- Joins a hollow motor rotor to the ball screw inside it and runs in the thrust bearings. Datum: the rotor tube's rear end, rearward positive.
- Rotor tube: steel, 74 mm outside, 66 mm bore, 11 mm deep.
- Screw: 32 mm, shoulder at -3; then a 1:10 taper, 27 mm at -2 and 50 mm long, drawn 0.2 mm home with 45 kN. The taper alone must centre it.
- Two bearings, 45 mm bore, inner rings from 13 to 51; a washer clamps them from behind with 20 kN.
- Room: 84 mm bore as far as 6.5, then 77 mm from 7 to 13.
- Torque 25 N·m peak, reversing; thrust 13.4 kN both ways; 2,400 rpm.
- 300 a year.

Torque, thrust and running truth all meet here, so I turn the hub from 42CrMo4 bar and grind journal and taper in one holding. The screw then runs true to its bearings.

A 10 mm spigot is pressed into the rotor with 0.1 mm of interference. That gives about 25 MPa; over 8.5 mm of full contact and at a friction of 0.1 it holds about 145 N·m against the 25 needed. An 82 mm flange stops the tube's end, and a 55 mm neck gives the bearings their shoulder.

A 50 mm recess in the front lets the 32 mm screw reach in, and its floor stays 1 mm clear of the screw's shoulder, so only the taper seats. At the back the hub ends 1 mm short of the bearings, so the washer clamps their rings and not the hub. The flange's rim has twelve notches.

The part in build123d (millimetres):

```python
"""Rotor hub. X runs rearward from the spigot's front face, so the brief's datum, the rotor tube's rear end, lies at x = 10."""

import math
from build123d import *

BREAK, LEAD_IN, BORE_LEAD_IN = 0.3, 0.5, 1
PRESS = 0.1
BEARING_PRESS = 0.01
TAPER_D = 27
TAPER = 1 / 10
HUB_D, HUB_SPIGOT_L = 66, 10  # the press fit bears over 100 N m
HUB_FLANGE_D, HUB_FLANGE_L, HUB_NECK_D, HUB_NECK_L = 82, 4, 55, 9
HUB_RECESS_D, HUB_RECESS_L, HUB_SHORT = 50, 8, 1
HUB_NOTCHES, HUB_NOTCH_W, HUB_NOTCH_DEPTH = 12, 5, 2.7
THRUST_BORE = 45
THRUST_W = 19
HUB_SHOULDER = HUB_SPIGOT_L + HUB_FLANGE_L + HUB_NECK_L
HUB_L = HUB_SHOULDER + 2 * THRUST_W - HUB_SHORT


def chamfered(profile, inside=False):
    """(x, diameter) along a turned profile, front to rear; a third number chamfers that corner."""
    out = 2 if inside else -2
    padded = [(profile[0][0], profile[0][1] + out), *profile, (profile[-1][0], profile[-1][1] + out)]
    points = []
    for before, (x, d, *chamfer), after in zip(padded, padded[1:], padded[2:]):
        for near in (before, after) if chamfer else ():
            along = chamfer[0] / math.hypot(near[0] - x, (near[1] - d) / 2)
            points.append((x + (near[0] - x) * along, d + (near[1] - d) * along))
        if not chamfer:
            points.append((x, d))
    return points


def half_section(outside=None, inside=None):
    """What lies between two turned profiles, or between one of them and the axis."""
    upper = chamfered(outside) if outside else chamfered(inside, True)
    lower = chamfered(inside, True) if outside and inside else [(upper[0][0], 0), (upper[-1][0], 0)]
    with BuildSketch(Plane.XY, mode=Mode.PRIVATE) as section:
        Polygon(*[(x, d / 2) for x, d in lower + upper[::-1]], align=None)
    return section.sketch


HUB_FRONT = [(0, HUB_D + PRESS, BORE_LEAD_IN), (HUB_SPIGOT_L, HUB_D + PRESS), (HUB_SPIGOT_L, HUB_FLANGE_D, BREAK)]
HUB_REAR = [(HUB_SPIGOT_L + HUB_FLANGE_L, HUB_FLANGE_D, BREAK), (HUB_SPIGOT_L + HUB_FLANGE_L, HUB_NECK_D), (HUB_SHOULDER, HUB_NECK_D, BREAK),
            (HUB_SHOULDER, THRUST_BORE + BEARING_PRESS), (HUB_L, THRUST_BORE + BEARING_PRESS, BORE_LEAD_IN)]
HUB_INSIDE = [(0, HUB_RECESS_D, LEAD_IN), (HUB_RECESS_L, HUB_RECESS_D), (HUB_RECESS_L, TAPER_D, LEAD_IN), (HUB_L, TAPER_D - TAPER * (HUB_L - HUB_RECESS_L))]
HUB_NOTCH_AT = HUB_FLANGE_D / 2 - HUB_NOTCH_DEPTH + HUB_NOTCH_W / 2

with BuildPart() as hub:
    revolve(half_section(HUB_FRONT + HUB_REAR, HUB_INSIDE), Axis.X)
    with BuildSketch(Plane.YZ.offset(HUB_SPIGOT_L)):
        with PolarLocations(HUB_NOTCH_AT + HUB_NOTCH_W / 2, HUB_NOTCHES):
            SlotCenterToCenter(HUB_NOTCH_W, HUB_NOTCH_W)
    extrude(amount=HUB_FLANGE_L, mode=Mode.SUBTRACT)

result = hub.part
```
